- Stops an instrument's plastic front door at 100° open. A 50 N push on the door's edge arrives here as 550 N, pulling forward.
- Datum: the hinge axis, x to the right, y backward; z from the bench.
- The door's tail comes to rest at x -12.4, y 1.1, and must be caught from the front.
- The tail is held by ribs 1.7 thick at z 24.8, 36.8, 48.7, 60.7, 72.6, 84.6 and 96.5, which swing through the same space.
- Mounting: the flat back wall of a recess at y 36.5, by two M4 screws at x -2.4, z 48 and 73. They also hold that wall to the chassis. The recess ends at x 3.8. On the left an access plate lies on the same wall up to x -13.9; it comes out forward, shifted 3.5 to the left, so stay to the right of x -17.4.
- A drain hose is joined nearby, so expect drips.
- Yearly need: 600.

The tail has to be caught from in front while the only fixing is 35 mm behind it. That makes a hook: a foot on the wall, a leg forward, and a lip that turns in front of the tail. It is laser cut from 2 mm 304, which stands the drips, and bent twice.

The ribs pass through the lip, so it is split into four fingers of 9 mm with 3 mm slots, 0.6 mm clear on each side of a rib. Each finger takes about 138 N.

The leg leans, so that its root lies within 0.3 mm of the line of pull. The leg's root then sees hardly any bending from the tail. The foot still bends between there and the screws; I estimate 130 MPa, to be proved by a push test.

The part in build123d (millimetres):

```python
"""Door stop. Its fingers reach between the door's ribs and catch the tail 12.4 from the pivot: 50 N on the free edge give 550 N here, and 300 N on each pin.
Its two screws also hold the recess's back wall to the chassis.
Origin: x from the middle of the case, y from its foremost point, z from the bench; the hinge axis stands at PIVOT"""

from math import cos, radians, sin, tan
from build123d import *

UP = (0, 0, 1)
FORE = (0, -1, 0)
TOP = 124
FRONT = 50                                  # rear face of the recess's back wall
DRAFT = 0.6                                 # of all mouldings, in degrees
WALL = 2.5                                  # of the large mouldings
RECESS_BACK = FRONT - WALL
DOOR_BACK = 14.5
PIVOT = (123.4, 11)
DOOR_MAX = 100
DOOR_END = 6.3
HINGE_PIN_Z = (11.3, TOP - 2)
DOOR_RIBS = 8
RIB_PITCH = (HINGE_PIN_Z[1] - HINGE_PIN_Z[0] - 27) / (DOOR_RIBS - 1)
RIB_Z = [sum(HINGE_PIN_Z) / 2 + (k - (DOOR_RIBS - 1) / 2) * RIB_PITCH for k in range(DOOR_RIBS)]
TAIL_L = 12
TAIL_T = 3.2
STOP_T, STOP_X, STOP_FINGER, STOP_SLOT = 2, (126.7, 111.3, 107.5, 116.5), 9, 11   # end of the foot, its bend, the hook's bend, its tip
STOP_FINGERS = [z + RIB_PITCH / 2 for z in RIB_Z[1:5]]
STOP_SCREWS = [(121, z) for z in (48, 73)]
T = 1                                       # of sheet metal, where nothing else is said
STANDING = (Align.CENTER, Align.CENTER, Align.MIN)
CUT = Mode.SUBTRACT
LEAN = tan(radians(DRAFT))


def at_z(z):
    return Plane.XY.offset(z)


def on(point, way):
    return Location(Plane(origin=point, z_dir=way))


def rounds(points, way, d, length, mode=Mode.ADD):
    with Locations(*[on(p, way) for p in points]):
        Cylinder(d / 2, length, align=STANDING, mode=mode)


def holes(points, way, d, depth):
    rounds(points, way, d, depth, CUT)


def folded(plane, points, t=T, r=None):
    """Section of a sheet whose middle runs through the points, with bends of inside radius r."""
    r, line = r or t, [Vector(p) for p in points]
    normals = [(b - a).normalized().rotate(Axis.Z, 90) for a, b in zip(line, line[1:])]
    mitres = [normals[0], *((a + b) / (1 + a.dot(b)) for a, b in zip(normals, normals[1:])), normals[-1]]
    sides = {s: [p + m * (s * t / 2) for p, m in zip(line, mitres)] for s in (1, -1)}
    with BuildSketch(plane) as section:
        Polygon(*sides[-1], *sides[1][::-1], align=None)
        for k in range(1, len(line) - 1):
            inner = 1 if normals[k - 1].cross(normals[k]).Z > 0 else -1
            for s, radius in ((inner, r), (-inner, r + t)):
                fillet(section.vertices().sort_by_distance(sides[s][k])[0], radius)
    return section.sketch


def stop_y():
    """Where the tip of the door's tail lies when the door is fully open."""
    x = DOOR_END - TAIL_T + (TAIL_L - DOOR_BACK + PIVOT[1]) * LEAN
    return PIVOT[1] + x * sin(radians(DOOR_MAX)) + TAIL_L * cos(radians(DOOR_MAX))


t, (end, root, bend, tip) = STOP_T, STOP_X
foot, hook, low = RECESS_BACK - t / 2, stop_y() - t / 2, STOP_FINGERS[0] - STOP_FINGER / 2
slope = Vector(root - bend, foot - hook).normalized()
with BuildPart() as part:
    extrude(folded(at_z(low), [(end, foot), (root, foot), (bend, hook), (tip, hook)], t), amount=STOP_FINGERS[-1] - STOP_FINGERS[0] + STOP_FINGER, dir=UP)
    with BuildSketch(Plane(origin=Vector(bend, hook) + slope * STOP_SLOT, x_dir=UP, z_dir=-slope)):
        with Locations(*[(z + RIB_PITCH / 2, 0) for z in STOP_FINGERS[:-1]]):
            Rectangle(RIB_PITCH - STOP_FINGER, 30)
    extrude(amount=2 * STOP_SLOT, mode=CUT)
    holes([(x, RECESS_BACK, z) for x, z in STOP_SCREWS], FORE, 4.5, t)

result = part.part
```
